Owners set a mower's cutting height by turning a dial on its top. The dial itself is a flat black disc, 54 mm across. Your part is what the fingers hold, and it must be easy to spot.

Datum: the floor of the seat in the dial, on the dial's axis, z up. The seat is 48.4 × 13.4 mm with 6.2 mm corners and 1 mm deep, with a small extra pocket midway along each long side. One 3.5 × 13 mm thread-forming screw on the axis must hold grip and dial down together. Its head is 6.7 mm across and 2.9 mm high. The post it bites into starts 2.5 mm below the datum and is drilled 11.5 mm deep.

Turning takes up to 1 N·m, with wet or gloved fingers. Sun, rain and hose. 50,000 a year.

A bar across the dial gives fingers the longest lever. At 1 N·m, with finger and thumb about 40 mm apart, each pushes with 25 N, which is comfortable. The bar fills the seat at 48 × 13 mm with 0.2 mm of play all round, so the seat's walls take the turning force and the screw only clamps.

It stands 12 mm high, 11 above the dial, with sides leaning 3° and a top edge rounded to 2.5 mm. Orange ASA shows against the black and doesn't fade quickly.

A solid bar would sink as it cools, so it is hollow from below, with walls and roof of 2 mm. A tube in the middle carries the screw. Its floor is 2 mm thick, which leaves 13 − 2 − 2.5 = 8.5 mm of thread in the post. The head disappears down a 7 mm well. The gate is on a long side, where the seat's small pocket has room for its scar.

The part in build123d (millimetres):

```python
"""Dial grip."""

import math
from build123d import *

def square(x0, x1, y0, y1, r):
    return [(x0, y0, r), (x1, y0, r), (x1, y1, r), (x0, y1, r)]


def lean(height, draft):
    return abs(height) * math.tan(math.radians(draft))


DRAFT, RIB_DRAFT = 1, 0.6
BIG, MID, SMALL = 4.2, 3.5, 2.9
CLEAR = {BIG: 4.6, MID: 3.9, SMALL: 3.3}


def outline(corners, inset=0, z=0):
    """The outline through corners (x, y, radius), moved inward by inset."""
    if sum(a[0] * b[1] - b[0] * a[1] for a, b in zip(corners, corners[1:] + corners[:1])) < 0:
        corners = corners[::-1]
    spots, arcs = [Vector(x, y, z) for x, y, _ in corners], []
    for k, spot in enumerate(spots):
        come, go = (spot - spots[k - 1]).normalized(), (spots[(k + 1) % len(spots)] - spot).normalized()
        turn = math.atan2(come.cross(go).Z, come.dot(go))
        inward = Vector(-come.Y - go.Y, come.X + go.X).normalized()
        spot = spot + inward * (inset / math.cos(turn / 2))
        r = max(corners[k][2] - math.copysign(1, turn) * inset, 0.4) if corners[k][2] else 0
        run = r * abs(math.tan(turn / 2))
        arcs.append((spot - come * run, spot + inward * math.copysign(r / math.cos(turn / 2) - r, turn), spot + go * run, r))
    edges = []
    for (start, middle, end, r), following in zip(arcs, arcs[1:] + arcs[:1]):
        edges += [Edge.make_three_point_arc(start, middle, end)] if r else []
        edges.append(Edge.make_line(end, following[0]))
    return Wire(edges)


def taper(corners, z0, z1, inset=0, draft=DRAFT):
    """A block with that outline at z0, which narrows toward z1 by its draft."""
    return Solid.make_loft([outline(corners, inset, z0), outline(corners, inset + lean(z1 - z0, draft), z1)], ruled=True)


def rounded(block, r, z):
    """The block with the edges of its level face at z rounded."""
    return block.fillet(r, [e for e in block.edges() if abs(e.bounding_box().min.Z - z) + abs(e.bounding_box().max.Z - z) < 0.01])


def tray(corners, rim, floor, edge, inset=0, draft=DRAFT):
    """The body of a cup, open at rim and rounded at its floor; with an inset, the room inside it."""
    floor += math.copysign(inset, rim - floor)
    return rounded(taper(corners, rim, floor, inset, draft), max(edge - inset, 0.8), floor)


def cone(at, d, z0, z1, draft=RIB_DRAFT):
    """Round, d across at z0 and narrowing toward z1."""
    plane = Plane((*at, z0), x_dir=(1, 0, 0), z_dir=(0, 0, z1 - z0))
    return Solid.make_cone(d / 2, d / 2 - lean(z1 - z0, draft), abs(z1 - z0), plane) if draft else Solid.make_cylinder(d / 2, abs(z1 - z0), plane)


def pin(at, d, z0, z1):
    return cone(at, d, z0, z1, 0)


def boss(at, d, tip, root, draft=RIB_DRAFT):
    return cone(at, d, tip, root, -draft)


GRIP = square(-24, 24, -6.5, 6.5, 6)

with BuildPart() as grip:
    add(tray(GRIP, 0, 12, 2.5, draft=3))
    add(taper(GRIP, 0, 10, 2, 3), mode=Mode.SUBTRACT)
    add(boss((0, 0), 10.4, 0, 11))
    add([boss((0, 0), 7, 2, 13), pin((0, 0), CLEAR[MID], 0, 3)], mode=Mode.SUBTRACT)

result = grip.part
```
